Design the operator-side door of a hose reel machine. It covers drum, pump and switchgear, and carries a touch screen on its top.

Datum is the lower front corner, x rearward, z up. The opening is 979 mm long and 989 mm high. Two hinges at the front edge take M6 screws at x 12 and 37, z 86 and 898. A quarter-turn latch, 22 mm in diameter, works through the rear edge at z 439. A 440 mm tyre turns about (928, -128) in the door's plane; keep 45 mm clear.

A 1,214 mm drum turns about (651, 562), 280 mm inboard. The screen's housing stands on the top, centred at x 500 and 245 mm long, with its body and cable reaching through. Inside the door the cable runs through a clip on two M6 screws, at x 648, z 724 and 762. Spray and disinfectant; people lean on it. Forty a year.

A panel of almost a square metre needs stiffness more than strength. I use 1.52 mm 304 sheet, cross-broken so that its middle stands 18 mm proud, and edged with flanges 200 mm deep along the rear, the sloping corner and the top. They also close the machine's sides, and stay over 70 mm clear of the drum.

The side flanges fold by 70° and the top by 84°. The lower rear corner is cut to an arch that clears the tyre by 53 mm.

The main holes are laser-cut in the blank: hinges, latch, cable clip, the screen's opening of about 221 × 117 mm, and screws for a strap that joins the flanges at the rear corner. One crease is slit so the brake can fold the others, then welded. The cut edges must be broken by hand, because people grip them.

The model, in build123d:

```python
"""Door. The measures count x from the machine's rear axle and z from the floor, so the brief's datum lies at (-928, 348); the solid's own origin is the centre of its cross, with y up and z outward."""

import math
from collections import namedtuple
from build123d import *

SKIN = 1.52
WALL = 1.9
SHEET = 3.04
PLATE = 4.76
BEND_R = {SKIN: 2, WALL: 2.5, SHEET: 3.5, PLATE: 6}
SLIT, SLIT_LONG = 0.2, 120  # one crease of a cross-broken panel is slit, so that the brake can fold the others; it closes but for this, and is welded
CLEAR = {3: 3.4, 4: 4.5, 5: 5.5, 6: 6.6, 8: 9, 10: 11, 12: 13.5, 16: 17.5}
Via = namedtuple("Via", "x y")  # in an outline: a point that an arc passes through
FRAME_Y = 489
DOOR_Y = 623
DOOR_RISE = 18
DOOR_DEEP = 200
DOOR_FRONT, DOOR_REAR, DOOR_LOW, DOOR_BROW, DOOR_TOP = -928, 51, 348, 1318, 1337
DOOR_ROOF_X, DOOR_SHOULDER, ROOF_ANGLE, SIDE_ANGLE = (-825, -259), 1048, 84, 70
ARCH = [(-249, DOOR_LOW), Via(-180, 441), (-88, 487), Via(-59, 492), (-30, 493)]
HINGE_Z = (434, 1246)
HINGE_SCREWS = (-916, -891)
LATCH_Z = 787
CLIP_SCREWS = [(-280, 1072), (-280, 1110)]
FLANGE_SCREW = (-484, 739)
CHAIN_NOTCH = (568, 765, 552)
POD_X = (-550, -305)
X, Y, Z = Vector(1, 0, 0), Vector(0, 1, 0), Vector(0, 0, 1)
ON_BASE = (Align.CENTER, Align.CENTER, Align.MIN)


def sin(degrees):
    return math.sin(math.radians(degrees))


def tan(degrees):
    return math.tan(math.radians(degrees))


def bearing(a, b):
    return math.degrees(math.atan2(b[1] - a[1], b[0] - a[0]))


def stand(point, up=Z, x=None):
    """A place whose z axis points along up."""
    return Plane(point, x_dir=x, z_dir=up).location


def side(x, y, z):
    """A place seen from the near side: its x and y are the machine's x and z."""
    return stand((x, y, z), -Y, X)


def spot(place, *point):
    return (place * Pos(*point)).position


def way(place, direction):
    return spot(place, direction) - place.position


def outline(points, plane=Plane.XY):
    """A face through corners (x, y), rounded corners (x, y, radius) and arcs (Via)."""
    runs = []
    for before, here, after in zip([points[-1], *points], points, [*points[1:], points[0]]):
        corner = Vector(here[:2])
        if len(here) == 3:
            a, b = (Vector(before[:2]) - corner).normalized(), (Vector(after[:2]) - corner).normalized()
            half, r = a.get_angle(b) / 2, here[2]
            runs.append([corner + a * (r / tan(half)), corner + (a + b).normalized() * (r / sin(half) - r), corner + b * (r / tan(half))])
        elif isinstance(here, Via):
            runs.append([Vector(before[:2]), corner, Vector(after[:2])])
        else:
            runs.append([corner])
    edges = []
    for run, following in zip(runs, [*runs[1:], runs[0]]):
        if len(run) == 3:
            edges.append(Edge.make_three_point_arc(*run))
        if (following[0] - run[-1]).length > 1e-4:
            edges.append(Edge.make_line(run[-1], following[0]))
    return Face(Wire(edges)).transform_shape(plane.reverse_transform)


def oblong(x0, x1, y0, y1, r=None):
    return [(x, y, r) if r else (x, y) for x, y in ((x0, y0), (x1, y0), (x1, y1), (x0, y1))]


def pad(points, z0, z1, plane=Plane.XY, mode=Mode.ADD):
    extrude(outline(points, plane.offset(z0)), amount=z1 - z0, dir=plane.z_dir, mode=mode)


def boss(d, length, point=(0, 0, 0), up=Z, mode=Mode.ADD):
    with Locations(stand(point, up)):
        Cylinder(d / 2, length, align=ON_BASE, mode=mode)


def hole(d, depth, point=(0, 0, 0), into=Z):
    boss(d, depth, point, into, Mode.SUBTRACT)


def setback(t, angle=90):
    """From the start of a bend to where its outer faces would meet."""
    return (BEND_R[t] + t) * tan(angle / 2)


def bend_axis(on, a, b, angle, t):
    a, b = on.from_local_coords(a), on.from_local_coords(b)
    return Axis(a + on.z_dir * (t + BEND_R[t] if angle > 0 else -BEND_R[t]), (b - a) * math.copysign(1, angle))


def beyond(on, a, b, angle, t):
    """The plane of the flat that follows a bend: x along the bend from a, y away from it."""
    start = Plane(on.from_local_coords(a), x_dir=on.from_local_coords(b) - on.from_local_coords(a), z_dir=on.z_dir)
    tips = [Vertex(p).rotate(bend_axis(on, a, b, angle, t), abs(angle)).center() for p in (start.origin, start.origin + start.z_dir)]
    return Plane(tips[0], x_dir=start.x_dir, z_dir=tips[1] - tips[0])


def flange(on, a, b, angle, t, flat):
    """Bends sheet that lies on a plane, to the right of the edge a-b, up by angle; flat is a length, or the corners from b round to a."""
    corners = [on.from_local_coords((*p, z)) for p, z in ((a, 0), (b, 0), (b, t), (a, t))]
    revolve(Face(Wire.make_polygon(corners)), bend_axis(on, a, b, angle, t), abs(angle))
    plane, width = beyond(on, a, b, angle, t), math.dist(a, b)
    pad([(0, 0), (width, 0), *(flat if isinstance(flat, list) else [(width, flat), (0, flat)])], 0, t, plane)
    return plane


def on_plane(plane, point):
    return tuple(plane.to_local_coords(Vector(point)))[:2]


def facets(half_x, half_y, rise):
    """The top, front, bottom and rear facet of a cross-broken panel, each with its z axis pointing into the sheet."""
    slopes = ((0, rise / half_y), (-rise / half_x, 0), (0, -rise / half_y), (rise / half_x, 0))
    return [Plane((0, 0, rise), x_dir=(1, 0, -sx), z_dir=(-sx, -sy, -1)) for sx, sy in slopes]


def on_facet(facet, point):
    """A point of the panel's outline, as seen square on, in the plane of a facet."""
    n, (x, y) = facet.z_dir, point
    flat = on_plane(facet, (x, y, facet.origin.Z - (n.X * x + n.Y * y) / n.Z))
    return Via(*flat) if isinstance(point, Via) else flat


def cross_broken(planes, runs):
    """A panel of four facets; each run is its outline from one crease to the next."""
    for facet, run in zip(planes, runs):
        pad([on_facet(facet, p) for p in ((0, 0), *run)], 0, SKIN, facet)
    pad([(0, 0), (2, -SLIT / 2), (SLIT_LONG, 0), (2, SLIT / 2)], -2 * SKIN, planes[0].origin.Z + 1, Plane(Rot(0, 0, bearing((0, 0), runs[0][0]))), Mode.SUBTRACT)


def meets(a, b, point, normal):
    """Where the line through a and b passes a plane."""
    a, b, normal = Vector(a), Vector(b), Vector(normal)
    return a + (b - a) * ((Vector(point) - a).dot(normal) / (b - a).dot(normal))


DOOR_HALF = ((DOOR_REAR + 3 - DOOR_FRONT) / 2, (DOOR_BROW - DOOR_LOW) / 2)
DOOR_CENTRE = (DOOR_FRONT + DOOR_HALF[0], DOOR_LOW + DOOR_HALF[1])
DOOR = side(DOOR_CENTRE[0], -DOOR_Y, DOOR_CENTRE[1])
DOOR_FACETS = facets(*DOOR_HALF, DOOR_RISE)


def on_door(point):
    x, y = point[0] - DOOR_CENTRE[0], point[1] - DOOR_CENTRE[1]
    return Via(x, y) if isinstance(point, Via) else (x, y)


def door_point(point, facet):
    """A point of the side view on the door's outer face, with the way into the sheet."""
    return stand(DOOR_FACETS[facet].from_local_coords(on_facet(DOOR_FACETS[facet], on_door(point))), DOOR_FACETS[facet].z_dir, DOOR_FACETS[facet].x_dir)


def on_crease(a, b, s):
    """Where the edge a-b of the door crosses the crease that runs to its upper (1) or lower (-1) rear corner."""
    return tuple(meets(on_door(a), on_door(b), (0, 0), (s * DOOR_HALF[1], -DOOR_HALF[0])))[:2]


DOOR_KNEE, DOOR_PEAK = (DOOR_REAR, DOOR_SHOULDER), (DOOR_ROOF_X[1], DOOR_TOP)
CHAMFER_CREASE, ARCH_CREASE = on_crease(DOOR_KNEE, DOOR_PEAK, 1), on_crease(ARCH[2], (ARCH[2][0] + 10, ARCH[2][1] + 2), -1)
DOOR_RUNS = [
    [CHAMFER_CREASE, *map(on_door, (DOOR_PEAK, (DOOR_ROOF_X[0], DOOR_TOP), (DOOR_FRONT, DOOR_BROW)))],
    [on_door((DOOR_FRONT, DOOR_BROW)), on_door((DOOR_FRONT, DOOR_LOW))],
    [*map(on_door, ((DOOR_FRONT, DOOR_LOW), *ARCH[:2])), ARCH_CREASE],
    [ARCH_CREASE, *map(on_door, (*ARCH[3:], (DOOR_REAR, ARCH[-1][1]), DOOR_KNEE)), CHAMFER_CREASE],
]


def door_edge(facet, a, b, angle, relief=2):
    a, b = (Vector(on_facet(DOOR_FACETS[facet], p)) for p in (a, b))
    step = (b - a).normalized() * relief
    return DOOR_FACETS[facet], tuple(a + step)[:2], tuple(b - step)[:2], angle, SKIN


DOOR_EDGES = [door_edge(3, *DOOR_RUNS[3][-3:-1], SIDE_ANGLE), door_edge(3, *DOOR_RUNS[3][-2:], SIDE_ANGLE), door_edge(0, *DOOR_RUNS[0][:2], SIDE_ANGLE), door_edge(0, *DOOR_RUNS[0][1:3], ROOF_ANGLE)]
DOOR_FLANGES = [beyond(*edge) for edge in DOOR_EDGES]  # rear, two on the slope, roof
REAR_FLANGE, ROOF = (Plane(DOOR * DOOR_FLANGES[k].location) for k in (0, 3))


def flange_end(k, other, depth=DOOR_DEEP, gap=0.4):
    """How far along its bend a flange runs, at some depth, before it meets the next one."""
    here, there = DOOR_FLANGES[k], DOOR_FLANGES[other]
    line = [here.from_local_coords((x, depth, SKIN)) for x in (0, 100)]
    if {k, other} == {1, 2}:
        corner, normal = DOOR_FLANGES[2].origin - DOOR_FLANGES[2].x_dir * 2, here.x_dir + there.x_dir
    else:
        corner, normal = there.from_local_coords((0, 0, SKIN)), there.z_dir
    return on_plane(here, meets(*line, corner, normal))[0] + (gap if other < k else -gap)


def on_rear_flange(y, z):
    return stand(meets((0, y, z), (1, y, z), REAR_FLANGE.origin, REAR_FLANGE.z_dir), -REAR_FLANGE.z_dir, Z)


CAM_DEEP, CAM_HALF = 26, 10
LATCH = on_rear_flange(0.2 - FRAME_Y - REAR_FLANGE.z_dir.Y * (CAM_DEEP - 4) - REAR_FLANGE.z_dir.X * CAM_HALF, LATCH_Z)
CORNER_LINE = [DOOR_FLANGES[0].from_local_coords((flange_end(0, 1, depth, 0), depth, SKIN)) for depth in (15, DOOR_DEEP - 10)]
CORNER_ANGLE, CORNER_LONG = DOOR_FLANGES[0].z_dir.get_angle(DOOR_FLANGES[1].z_dir), (CORNER_LINE[1] - CORNER_LINE[0]).length
CORNER = stand(CORNER_LINE[1], DOOR_FLANGES[0].z_dir, CORNER_LINE[0] - CORNER_LINE[1])
CORNER_BACK = setback(PLATE, CORNER_ANGLE)
CORNER_SLOPE = beyond(Plane.XY, (0, -CORNER_BACK), (CORNER_LONG, -CORNER_BACK), CORNER_ANGLE, PLATE).location
CORNER_SCREWS = [*(Pos(CORNER_LONG * (k + 0.5) / 4, -16, 0) for k in range(4)), *(CORNER_SLOPE * Pos(CORNER_LONG * k, 14, 0) for k in (0.3, 0.7))]
POD_OPENING = [(POD_X[0] + 12, -586), (POD_X[1] - 12, -470)]


def door(near):
    """Cross-broken, about the centre of its cross, with z outward."""
    with BuildPart(mode=Mode.PRIVATE) as part:
        cross_broken(DOOR_FACETS, DOOR_RUNS)
        for k, edge in enumerate(DOOR_EDGES):
            start, end = flange_end(k, k - 1) if k else 0, flange_end(k, k + 1) if k < 3 else math.dist(*edge[1:3]) + 40
            flange(*edge, [(end, DOOR_DEEP), (start, DOOR_DEEP)])
        marks = [door_point((x, z), 1) for x in HINGE_SCREWS for z in HINGE_Z] + [door_point(p, 0) for p in CLIP_SCREWS if near]
        small = [CORNER * at * Pos(0, 0, -SKIN) for at in CORNER_SCREWS] + [DOOR.inverse() * on_rear_flange(*FLANGE_SCREW) * Rot(180, 0, 0)] * near
        for at, d in (*((at, CLEAR[6]) for at in marks), (DOOR.inverse() * LATCH * Rot(180, 0, 0), 22.4), *((at, CLEAR[4]) for at in small)):
            hole(d, SKIN, at.position, way(at, Z))
        if near:
            (x0, y0), (x1, y1) = (on_plane(ROOF, meets((*p, 0), (*p, 1), ROOF.origin, ROOF.z_dir)) for p in POD_OPENING)
            pad(oblong(x0, x1, y0, y1, 8), 0, SKIN, DOOR_FLANGES[3], Mode.SUBTRACT)
        else:
            (x0, y0), (x1, _) = (on_plane(REAR_FLANGE, on_rear_flange(-CHAIN_NOTCH[2], z).position) for z in CHAIN_NOTCH[:2])
            pad(oblong(x0, x1, y0, DOOR_DEEP + 20, 8), 0, SKIN, DOOR_FLANGES[0], Mode.SUBTRACT)
    return part.part


with BuildPart() as part:
    add(door(True))

result = part.part
```
